A ladder's rung carries the user's foot and also holds the two uprights together and square. The uprights are aluminium tubes 24 mm thick with 1.5 mm walls, 350 mm apart over their outer faces, and each has a 28.4 mm square hole with 4.2 mm corners through both walls. The rung must take 1,500 N at its middle without yielding at 1.5 times that, must neither turn nor work loose, and must give grip on the two faces that look along the uprights; 600,000 are needed a year.

With 302 mm between the uprights, 1,500 N at the middle gives at most 113 Nm. A 28 mm square tube with a 1.5 mm wall has a section modulus of about 1,140 mm³, so it sees 99 MPa, and 149 MPa at 1.5 times the load, if that acts square to the treads. On a ladder leaned at 65° it acts askew and would give about 180 MPa, but only about 150 MPa when spread over a foot 100 mm wide. 6063-T6 yields at about 170 MPa and extrudes well, with five grip grooves, 0.4 mm deep, in each of the two treads.

Welding would soften the aluminium beside the joint, so the rung is fixed by forming it in place. It is sawn over length, pushed through and expanded until it fills the square holes, which stop it turning. A bead 1 mm proud bears on each upright's inner face, and the end is rolled into a 35 mm square flange on the outer face. Bead and flange trap the upright between them.

The part in CadQuery (millimetres):

```python
"""Rung. As set: swelled tight in each stile, with a bead against its inner face and a flange on the outer."""

import cadquery as cq

WIDTH = 350
STILE_T = 24
WALL = 1.5  # of all tubes
GAP = 0.4
RUNG, RUNG_R, FLANGE, BEAD, BEAD_L = 28, 4, 3.5, 1, 8
GROOVES, GROOVE_PITCH, GROOVE_R, GROOVE_DEPTH = 5, 4, 1.5, 0.4


def rounded_bar(size, radius, z, length):
    return (
        cq.Workplane("XY", origin=(0, 0, z))
        .rect(size, size)
        .extrude(length)
        .edges("|Z")
        .fillet(radius)
    )


def bead(inset):
    swell = (
        rounded_bar(RUNG + 2 * (BEAD - inset), RUNG_R + BEAD - inset, WIDTH / 2 - STILE_T - BEAD_L, BEAD_L)
        .faces("|Z")
        .edges()
        .chamfer(BEAD)
    )
    return swell.union(
        rounded_bar(
            RUNG + GAP - 2 * inset, RUNG_R + GAP / 2 - inset, WIDTH / 2 - STILE_T - BEAD, STILE_T + BEAD
        )
    )


grooves = (
    cq.Workplane("XY")
    .rarray(RUNG + 2 * (GROOVE_R - GROOVE_DEPTH), GROOVE_PITCH, 2, GROOVES)
    .circle(GROOVE_R)
    .extrude(WIDTH / 2)
)
flange = rounded_bar(RUNG + 2 * FLANGE, RUNG_R + FLANGE, WIDTH / 2, WALL).cut(
    rounded_bar(RUNG + GAP - 2 * WALL, RUNG_R + GAP / 2 - WALL, WIDTH / 2, WALL)
)

rung = (
    rounded_bar(RUNG, RUNG_R, 0, WIDTH / 2)
    .cut(rounded_bar(RUNG - 2 * WALL, RUNG_R - WALL, 0, WIDTH / 2))
    .cut(grooves)
    .union(bead(0))
    .cut(bead(WALL))
    .union(flange)
    .faces(">Z")
    .edges()
    .fillet(1)
)

result = rung.mirror("XY", union=True)
```
